Datum: the skid's front left corner, x to the right, y to the rear, in mm.

- Carries an 80 kg control cabinet on a welded skid and lets its cables in from below. 100 a year.
- Supports, all level on top: beams at y 860 to 940 and 1720 to 1800; joists between them at x 390 to 470 and 770 to 850.
- The deck in front ends at y 895.
- Cabinet with its door: x 375 to 900, y 945 to 1650. Four M8 × 12 screws come down through its 3 mm floor at x 470 and 700, y 1015 and 1580. They may not stick out below.
- Cable glands M25 × 1.5 with 8 mm of thread, screwed in from below: x 550, 595, 640, 685 at y 1090; x 595, 640, 685 at y 1250; and x 560, y 1600.
- Earth stud M6 at x 470, y 1300.

Everything that mounts here wants a thread, so the plate is made thick enough to be its own nut. At 10 mm, the M8 screws enter by 12 − 3 = 9 mm and stay inside, and the glands' 8 mm of thread is fully held. No loose nuts are needed under the skid.

It is S235, laser-cut to 525 × 880 mm. Across x it matches the cabinet with its door. In y it runs from 905 to 1785, which laps the front beam by 35 mm and the rear one by 65 mm, with room for a weld, and leaves 10 mm to the deck in front. The two joists carry it in between, so 80 kg hardly bends it.

All the glands fall between the joists, where they can be reached from below. The two M8 threads and the earth stud's at x 470 lie over the edge of a joist, where drill and tap would run into its corner, so these three are cut in the loose plate. The other threads are drilled and tapped after the deck is welded on, in a jig set on those two M8 threads, so weld distortion doesn't shift them. The deck is then painted with the skid, with all threads plugged and the steel under the earth stud's shoulder masked, since paint there would spoil the earth connection.

The part in CadQuery (millimetres):

```python
"""Cabinet deck."""

import cadquery as cq


def grid(xs, ys):
    return [(x, y) for x in xs for y in ys]


GLAND = 25
SKID_WIDTH = 1800
DECK = 10
DECK_Y = (15, 895)
ARM_GLAND_X = (550, 595, 640, 685, 730)
MAINS_X = 560

CABINET_X = (375, 900)
CABINET_Y = (945, 1650)
CABINET_SCREWS = grid((470, 700), (CABINET_Y[0] + 70, CABINET_Y[1] - 70))
CABINET_GLANDS = [*grid(ARM_GLAND_X[:4], [1090]), *grid(ARM_GLAND_X[1:4], [1250]), (MAINS_X, 1600)]  # the arm's four; the bench's valves, dump valve and earth; mains
SKID_EARTH = (470, 1300)
CABINET_DECK_Y = (SKID_WIDTH / 2 + 5, SKID_WIDTH - DECK_Y[0])

result = (
    cq.Workplane("XY", origin=(CABINET_X[0], CABINET_DECK_Y[0], 0))
    .box(CABINET_X[1] - CABINET_X[0], CABINET_DECK_Y[1] - CABINET_DECK_Y[0], DECK, centered=False)
    .edges("|Z")
    .fillet(5)
    .copyWorkplane(cq.Workplane("XY"))
    .pushPoints(CABINET_SCREWS)
    .circle(8 / 2)
    .cutBlind(DECK)
    .copyWorkplane(cq.Workplane("XY"))
    .pushPoints(CABINET_GLANDS)
    .circle(GLAND / 2)
    .cutBlind(DECK)
    .copyWorkplane(cq.Workplane("XY"))
    .pushPoints([SKID_EARTH])
    .circle(6 / 2)
    .cutBlind(DECK)
)
```
